The output flange of a robot leg's planetary drive, which is also the front half of its planet carrier. Depths are from the face that the driven link bolts to; angles are from the link's empty dowel hole, and its one dowel sits opposite, at 180°.

- Link: 24 mm pilot bore 2.5 deep, 5 mm dowel holes at 0 and 180°, M6 screws at 60, 120, 240 and 300°, all on a 42 circle.
- Crossed roller bearing 50 × 80 × 13, from 3.5 to 16.5 deep, in a housing whose mouth is 72 across.
- Three planet pins, 8 mm, on a 37.8 circle at 30, 150 and 270°, ending 12.8 deep. The planets start at 19.
- Rear carrier half: centred on 50 mm behind the bearing, held by M4 at 90, 210 and 330° on a 42 circle.
- Rotor's nose bearing, 13 across and 5 wide, from 13.2 to 18.2.
- An M2 encoder stem on the axis, seated at 12.2.
- 103 N m peak. 160 a year.

Everything here sits on one axis or on circles round it, so I turn the part from 7075-T6 and then drill and ream it from both ends.

A 57 mm hub forms the shoulder for the bearing's inner ring. The 49.99 journal behind it is 15.2 long: 13 for the bearing and 2.2 to centre the rear carrier half. It ends 18.7 deep, 0.3 short of the planets.

At 103 N m each pin carries 103 / 3 / 0.0189 = 1.8 kN, about half of it here. Over 5.9 mm of an 8 mm pin that is 19 MPa. The pin holes are blind, so the pins cannot wander forward.

The M6 threads are 11.5 deep. At about 9 kN of preload and 0.15 friction, four screws hold 113 N m before the dowel is loaded.

A 20 mm recess in the pilot saves weight and stops short of the M2 thread.

The model, in build123d:

```python
"""Large output. z = 0 is the face by which the drive's housing is mounted; the face that the link bolts to is at z = 9 and looks up."""

from math import cos, radians, sin
from build123d import *

SLIP = 0.04  # comes off a pilot or a spigot
FINE = 0.01  # comes off a pilot that centres a gear set, and is the play of a bearing ring that slides
NOSE_FIT = 0.01
LEAD_IN = 0.4
PITCH = {2: 0.4, 2.5: 0.45, 3: 0.5, 4: 0.7, 5: 0.8, 6: 1, 8: 1.25}
PLANETS = (0, 120, 240)
CAGE_LEGS = (60, 180, 300)
OUTPUT_SCREWS = (60, 120, 240, 300)
OUTPUT_DOWELS = (0, 180)
CARRIER_CLOCK = 30  # planets against the output holes
MOUNT_SCREWS = range(30, 360, 60)
PILOT_H = 2
END_PLAY = 0.3  # each side of a planet
PIN_FLOOR, PIN_ROOM = 1, 0.5  # the planet pins are shut in between blind holes
CASING_WALL = 3
CASING_SKIN = 1.5
CASING_BACK = 3.5
ROTOR_ROOM = 1
END_WINDING = 3
SHAFT_END = 4.3
STEM_THREAD = (2, 4)
LEAD_D = 1.6
BOARD_T = 1.6
BOARD_SPACER = 10
COVER_WALL = 1.6
COVER_ROOM = 1.8


class LegDrive:
    """An outer-rotor motor round one planetary stage. z = 0 is the mounting face, and the output looks up.
    thinning: the share of the module that comes off each tooth; it leaves 8 minutes of arc at a large output, and 12 at a medium one."""

    def __init__(self, **sizes):
        self.__dict__.update(sizes)
        self.sun_teeth, self.planet_teeth, self.ring_teeth = self.teeth
        self.ratio = 1 + self.ring_teeth / self.sun_teeth
        self.face = self.rise + 1
        self.mount_angles = MOUNT_SCREWS
        self.bearing_back = self.bearing_top - self.bearing[2]
        self.flange_back = self.bearing_back - 1.5
        self.gear_front = self.flange_back - 1
        self.gear_back = self.gear_front - self.gear_width
        self.cage_back = self.gear_back - END_PLAY - self.cage_t
        self.sun_shoulder = self.gear_back - self.hob_room
        self.stem_seat = self.gear_front + END_PLAY + self.nose[2] + 1.5
        self.orbit = self.module * (self.sun_teeth + self.planet_teeth) / 2
        self.stack_front = self.flange_back - self.ring_t - 1 - END_WINDING
        self.stack_back = self.stack_front - self.stack
        self.web_front = self.stack_back - END_WINDING - 1
        self.wall_front = self.web_front - self.web_t - 0.8
        self.back = self.wall_front - CASING_BACK
        self.board = self.back - BOARD_SPACER
        self.shaft_end = self.board + SHAFT_END
        self.end = self.board - BOARD_T - COVER_ROOM - COVER_WALL
        self.bore = self.od - 2 * CASING_WALL
        self.room = self.rotor_od + 2 * ROTOR_ROOM
        self.slim = self.room + 2 * CASING_SKIN
        self.lead_r = self.slim / 2 + LEAD_D / 2 + 0.3
        self.slot_floor = self.stack_front - 2
        self.backlash = round(self.thinning * self.module, 3)
        self.pin_start = self.cage_back + PIN_FLOOR + PIN_ROOM
        self.radial_z = self.flange_back + 2.6


LARGE = LegDrive(
    name="Large", od=120, boss=96, rise=8, mount_pcd=106, mount_screw=4, pilot=24, output_pcd=42, output_screw=6, dowel=5, output_depth=11.5,
    bearing=(50, 80, 13), shoulders=(57, 72), bearing_top=5.5, module=0.7, teeth=(12, 42, 96), thinning=0.03, gear_width=12, hob_room=8, needle=(8, 12, 10), pin_length=22, nose=(6, 13, 5),
    planet_room=31, cage_t=5, cage_pcd=42, cage_screw=(4, 25), ring_od=94, ring_t=3, ring_pcd=88, ring_screw=(3, 16), ring_dowel=(4, 12),
    stator_bore=74, stator_od=100, stack=16, yoke_bore=104, rotor_od=108, web_t=2.5, rotor_hub=20, rated=4, peak=12)
FLIP = Rot(180, 0, 0)


def polar(r, angle, about=(0, 0)):
    return about[0] + r * cos(radians(angle)), about[1] + r * sin(radians(angle))


def circle_of(pcd, angles, about=(0, 0), turn=0):
    return [polar(pcd / 2, angle + turn, about) for angle in angles]


def lathe_section(*corners):
    """Half a turned section from (diameter, z) corners; a third number chamfers that corner."""
    points = []
    for k, (d, z, *edge) in enumerate(corners):
        here = Vector(d / 2, z)
        beside = [Vector(c[0] / 2, c[1]) for c in (corners[k - 1], corners[(k + 1) % len(corners)])]
        points += [here + (p - here).normalized() * edge[0] for p in beside] if edge else [here]
    return Face(Wire.make_polygon([(p.X, 0, p.Y) for p in points]))


def sink(on, spots, *steps):
    """Cuts a hole of (diameter, depth) steps at each spot, down from the plane 'on'."""
    tool = lathe_section((0, 0), *steps, (0, steps[-1][1]))
    cutter = Solid.revolve(tool, 360, Axis.Z)
    add([on * Pos(x, y) * cutter for x, y in spots], mode=Mode.SUBTRACT)


def top(z):
    return Pos(0, 0, z)


def under(z):
    """A face that looks down; spots on it keep their x and change the sign of y."""
    return Pos(0, 0, z) * FLIP


def flipped(spots):
    return [(x, -y) for x, y in spots]


def drilled(on, spots, d, depth):
    sink(on, spots, (d, 0), (d, -depth))


def tapped(on, spots, m, depth):
    """A blind thread, with its core drilled two pitches further."""
    core = round(m - PITCH[m], 2)
    sink(on, spots, (m, 0), (m, -depth), (core, -depth), (core, -depth - 2 * PITCH[m]))


CENTRE = [(0, 0)]


def stem_thread(d):
    tapped(under(d.stem_seat), CENTRE, STEM_THREAD[0], STEM_THREAD[1] + 1)


d = LARGE

back, journal, nose, hub = d.gear_front + END_PLAY, d.bearing[0] - FINE, d.nose, d.shoulders[0]
with BuildPart() as output:
    revolve(lathe_section((0, d.face + PILOT_H), (d.pilot - SLIP, d.face + PILOT_H, LEAD_IN), (d.pilot - SLIP, d.face), (hub, d.face, LEAD_IN), (hub, d.bearing_top), (journal, d.bearing_top),
                          (journal, back, LEAD_IN), (nose[1] - NOSE_FIT, back, 0.3), (nose[1] - NOSE_FIT, back + nose[2] + 0.5), (nose[1] - 2, back + nose[2] + 0.5), (nose[1] - 2, d.stem_seat),
                          (0, d.stem_seat)), Axis.Z)
    stem_thread(d)
    if d is LARGE:
        drilled(top(d.face + PILOT_H), CENTRE, d.pilot - 4, d.face + PILOT_H - d.stem_seat - 7.5)
    tapped(top(d.face), circle_of(d.output_pcd, OUTPUT_SCREWS), d.output_screw, d.output_depth)
    drilled(top(d.face), circle_of(d.output_pcd, OUTPUT_DOWELS), d.dowel, d.dowel + 1)
    drilled(under(back), flipped(circle_of(2 * d.orbit, PLANETS, turn=CARRIER_CLOCK)), d.needle[0], d.pin_start + d.pin_length + PIN_ROOM - back)
    tapped(under(back), flipped(circle_of(d.cage_pcd, CAGE_LEGS, turn=CARRIER_CLOCK)), d.cage_screw[0], d.cage_back + d.cage_screw[1] - back + 1)

result = output.part
```
